- One of two equal plates that narrow an X-ray beam of up to 160 kV to a slit 6 mm wide.
- Datum: beam's centre on the collimator's front face; x across the slit, y along it.
- The face is 80 x 112 mm, with an aperture 14 mm wide and 31 mm high in its middle.
- Two 6 mm dowels at (0, ±28) mm stand 5 mm out of the face. They may set the gap.
- M4 threads, 10 mm deep, lie at (20, ±45) mm.
- A lead strip, 16 x 60 x 3 mm, is glued on the jaw's front, flush with the slit's edge. It does most of the shielding.
- Covers close the space at y ±56 mm.
- No load but its screws. 10 a year.

The lead stops the beam, but soft lead alone would not keep a straight edge under screws. The jaw is therefore a stiff backing of 5 mm brass, which also absorbs a little.

It measures 30 x 110 mm, and its straight edge lies at x = 3 mm. Pushed against both 6 mm dowels, the two jaws set the slit without a gauge. At 5 mm thick it is flush with the dowels' ends.

The screw holes are slots, 5 mm wide and 7 mm long across the beam. They let the jaw move 1.5 mm either way, so it touches the dowels in spite of small errors in the threads' places. The length leaves 1 mm to each cover.

Laser cutting makes the edge and both slots in one go, with no bending or milling.

The model, in CadQuery:

```python
"""Jaw."""

import cadquery as cq

BRACKET = 5
JAW_W, JAW_H, JAW_GAP, JAW_SCREWS = 30, 110, 6, (20, 45)  # the gap is the slit between the two jaws


def grid(a, b, x=0, y=0):
    return [(x + i * a / 2, y + j * b / 2) for i in (-1, 1) for j in (-1, 1)]


JAW_HOLES = grid(2 * JAW_SCREWS[0], 2 * JAW_SCREWS[1])

slots = (
    cq.Workplane("XY")
    .pushPoints([p for p in JAW_HOLES if p[0] > 0])
    .slot2D(2 + 5, 5)
    .extrude(BRACKET)
)

result = (
    cq.Workplane("XY", origin=(JAW_GAP / 2, 0, 0))
    .box(JAW_W, JAW_H, BRACKET, centered=(False, True, False))
    .cut(slots)
)
```
